A ladder's stile ends in a thin aluminium tube standing in a rubber foot. Under load the bare edge would cut the rubber, so we need a piece between them.

1. The tube is 60 mm outside and 57.6 mm inside, cut square.
2. It presses down with up to 1,210 N. The rubber under it has a hollow 46 mm across in the middle.
3. On one side the tube has a tongue 8 mm wide and 4.5 mm long. It starts 2 mm above the tube's end and can be bent about 1.5 mm inward to hold the piece.
4. From 8 mm above the end upward, the bore must stay free for nibs on the foot.
5. The piece may not stand out beyond the tube's outside, as the foot is stretched over both.
6. Rain that runs down the tube must get through to the foot.
7. 100,000 are needed a year.

The tube's edge alone would press on the rubber with 1,210/222 = 5.5 MPa. A floor about 56 mm across bears on the ring of rubber round the hollow, which brings that down to about 1.6 MPa. The plug is injection moulded in acetal, which takes up no water to speak of and keeps its size.

A flange 6 mm high carries the tube's edge. Its lower corner is sloped, so it slips into the rubber more easily. Above it, a spigot fits the bore with 0.2 mm a side and ends at 8 mm, just below the nibs. Floor and spigot wall are both 2 mm. The flange between them is a ring 3.5 mm thick, as it reaches out under the tube's edge, so it cools last and may sink slightly.

A window 8.5 mm wide and 4.5 mm high takes the bent tongue; one side core forms it. Two 3 mm holes in the floor let the rain out.

The model, in FreeCAD:

```python
"""Foot plug."""

from math import radians, tan
import FreeCAD as App
import Part
from FreeCAD import Vector

DRAFT = 0.75
LEAN = tan(radians(DRAFT))
TUBE_D = [60, 56, 52, 48, 44, 40, 36, 32]
TUBE_WALL = 1.2
GUIDE_PLAY = 0.2  # a side
FLANGE_H, FOOT_SPIGOT_H, PLUG_WALL, DRAIN_D = 6, 8, 2, 3
LUG_L = 4.5
LUG_W = 8
FOOT_LUG_Z = 2


def bore_r(level):
    return TUBE_D[level] / 2 - TUBE_WALL


def lug_window():
    depth = TUBE_WALL + 2 * PLUG_WALL
    width = LUG_W + 0.5
    return Part.makeBox(width, depth, LUG_L, Vector(-width / 2, TUBE_D[0] / 2 - depth, FOOT_LUG_Z))


def make_foot_plug():
    """Keeps the base tube's edge off the rubber"""
    r, spigot, floor = TUBE_D[0] / 2, bore_r(0) - GUIDE_PLAY, PLUG_WALL - FLANGE_H
    floor_r = spigot - PLUG_WALL - 0.2
    profile = [
        (0, -FLANGE_H), (r - 2, -FLANGE_H), (r + floor * LEAN, floor), (r, 0), (spigot, 0), (spigot - 0.1, FOOT_SPIGOT_H),
        (spigot - PLUG_WALL, FOOT_SPIGOT_H), (floor_r, floor), (0, floor),
    ]
    wire = Part.makePolygon([Vector(x, 0, z) for x, z in profile + profile[:1]])
    plug = Part.Face(wire).revolve(Vector(0, 0, 0), Vector(0, 0, 1), 360)
    floor_edges = [
        e for e in plug.Edges
        if isinstance(e.Curve, Part.Circle) and abs(e.Curve.Radius - floor_r) < 1e-4
    ]
    plug = plug.makeFillet(1, floor_edges)
    drains = [
        Part.makeCylinder(DRAIN_D / 2, PLUG_WALL, Vector(x, 0, -FLANGE_H))
        for x in (-r / 2, r / 2)
    ]
    return plug.cut([lug_window()] + drains)


result = make_foot_plug()
Part.show(result)
```
